Background: a plush chick's face is a moulded HIPS shell in two halves, joined down the middle, under 5 mm of pile. The beak goes on after the fur.

Requirements, from the centre of a small upright flat on the shell:
1. The flat has a square opening of 6.7 mm, with corners of 1.6 mm radius. The room behind it is 3.5 mm deep, with a shelf above and below.
2. The fur has a round hole of 9 mm, which should close snugly on the beak.
3. A blunt, orange chick's beak, slightly open and pointing a little downward. It may stand at most 8 mm out of the fur.
4. No sharp point.
5. It holds a pull of 90 N and can't turn.
6. 200,000 a year.

The opening is square, so a square peg keeps the beak from turning. It measures 6.6 mm and is 3.5 mm long, and is cemented in the opening and between the shelves. ABS bonds to the HIPS shell.

Outside the shell, a root of up to 9.4 mm stands in the hole in the fur. The cone alone doesn't fill the hole: since it droops, it reaches only 3.3 mm below the centre at the shell, and the hole 4.5 mm, which leaves a gap of 1.2 mm under the beak. So the root has a round collar on the shell's flat, 9.4 mm across and 2 mm thick, and the fur's backing closes on it all round. In front of the collar, up to 0.9 mm under the beak is left for the soft pile to cover. The cone droops by 22 degrees, is 8.2 mm across where it leaves the pile, and ends 6.4 mm further on in a rounded tip of 2.8 mm. A slit of 0.9 mm makes the mouth, and the lower jaw is cut shorter.

A hollow runs from the peg's end to 6 mm in front of the shell's flat and tapers from 4.6 mm. It leaves the peg's wall 1 mm thick, which avoids sink marks there. The peg's section is 25 mm², so a pull of 90 N makes only 3.6 MPa. The cement decides, and is to be tested. The root's wall is up to 2.8 mm thick and the solid nose ahead of the hollow about 3.6 mm, so sink marks may show on the cone; the first mouldings are to be checked for them.

The mould parts along the top of the beak, where its seam shows as a fine ridge.

The model, in CadQuery:

```python
"""Beak. A blunt, drooping cone that stands on the shell and reaches through the pile, with y upward. Its square peg is glued between the shells."""

import cadquery as cq

LEAD_IN = 0.3  # chamfer on the peg's end
PILE = 5  # depth of pile and backing
BEAK_DROOP = 22
BEAK_D, BEAK_L, BEAK_TIP_D = 8.2, 6.4, 2.8  # from where it leaves the pile
MOUTH_W, MOUTH_AT, MOUTH_DROOP, JAW_L = 0.9, (-2, 2.6), 12, 2.3  # the slit's root, upward and forward from there; the lower jaw is the shorter
RIDGE_W, RIDGE_H = 0.3, 0.1  # the mould's seam along its top
BEAK_ROOT_D, PEG_W, PEG_L, PEG_ROUND, BEAK_HOLLOW_D, BEAK_HOLLOW = 9.4, 6.6, 3.5, 1.6, 4.6, 6
BEAK_COLLAR_T = 2  # a round collar on the shell, which fills the fur's hole where the drooping cone leaves a gap


def beak_hollow():
    return cq.Workplane(
        obj=cq.Solid.makeCone(
            BEAK_HOLLOW_D / 2, BEAK_HOLLOW_D / 2 - 0.5, PEG_L + BEAK_HOLLOW, pnt=cq.Vector(0, 0, -PEG_L)
        )
    )


def beak_profile(more=0):
    """Half of the cone's section, from the tips of the pile forward, and back to the shell."""
    back, waist = (BEAK_D / 2 + 2 + more, -2 * PILE), ((BEAK_D + BEAK_TIP_D) / 4 + 0.25 + more, BEAK_L / 2)
    top, tip_round = BEAK_L - more, BEAK_TIP_D / 3
    points = [back, (BEAK_D / 2 + more, 0), waist, (BEAK_TIP_D / 2 + more, top)]
    side = cq.Edge.makeSpline([cq.Vector(*p) for p in points])

    # the side ends where an arc tangent to it just reaches the flat tip
    start = low = side.paramAt(0)
    high = side.paramAt(1)
    for _ in range(60):
        middle = (low + high) / 2
        point, tangent = side.positionAt(middle, mode="parameter"), side.tangentAt(middle, mode="parameter")
        if point.y + tip_round * (1 + tangent.x) < top:
            low = middle
        else:
            high = middle
    flat = (point.x - tip_round * tangent.y, top)
    side = side.trim(start, middle)
    arc = cq.Edge.makeTangentArc(side.endPoint(), tangent, cq.Vector(*flat))

    rest = cq.Wire.makePolygon([cq.Vector(*p) for p in (flat, (0, top), (0, back[1]), back)])
    return cq.Sketch().face(cq.Wire.assembleEdges([side, arc, *rest.Edges()]))


cone = cq.Workplane("XZ").placeSketch(beak_profile()).revolve(360, (0, 0, 0), (0, 1, 0))
ridge = cq.Workplane("YZ").placeSketch(beak_profile(RIDGE_H)).extrude(RIDGE_W / 2, both=True)
cone = cone.union(ridge)

# the mouth, and the shorter lower jaw
mouth_profile = (
    cq.Sketch()
    .push([(0, BEAK_L / 2)])
    .rect(MOUTH_W, BEAK_L)
    .reset()
    .vertices()
    .fillet(MOUTH_W / 3)
    .reset()
    .push([(-BEAK_D / 2, JAW_L + BEAK_L / 2)])
    .rect(BEAK_D, BEAK_L)
    .reset()
    .clean()
)
mouth = (
    cq.Workplane("YZ", origin=(0, MOUTH_AT[0], PILE + MOUTH_AT[1]))
    .transformed(rotate=(0, 0, MOUTH_DROOP))
    .placeSketch(mouth_profile)
    .extrude(BEAK_D, both=True)
)

peg = (
    cq.Workplane("XY")
    .rect(PEG_W, PEG_W)
    .extrude(-PEG_L)
    .edges("|Z")
    .fillet(PEG_ROUND)
    .faces("<Z")
    .edges()
    .chamfer(LEAD_IN)
)

beak = (
    cone.rotate((0, 0, 0), (1, 0, 0), BEAK_DROOP)
    .translate((0, 0, PILE))
    .union(cq.Workplane("XY").circle(BEAK_ROOT_D).extrude(BEAK_COLLAR_T))  # the collar; the next line trims it to the root's diameter
    .intersect(cq.Workplane("XY").circle(BEAK_ROOT_D / 2).extrude(2 * (PILE + BEAK_L)))
    .cut(mouth)
    .union(peg)
    .cut(beak_hollow())
)

result = beak
```
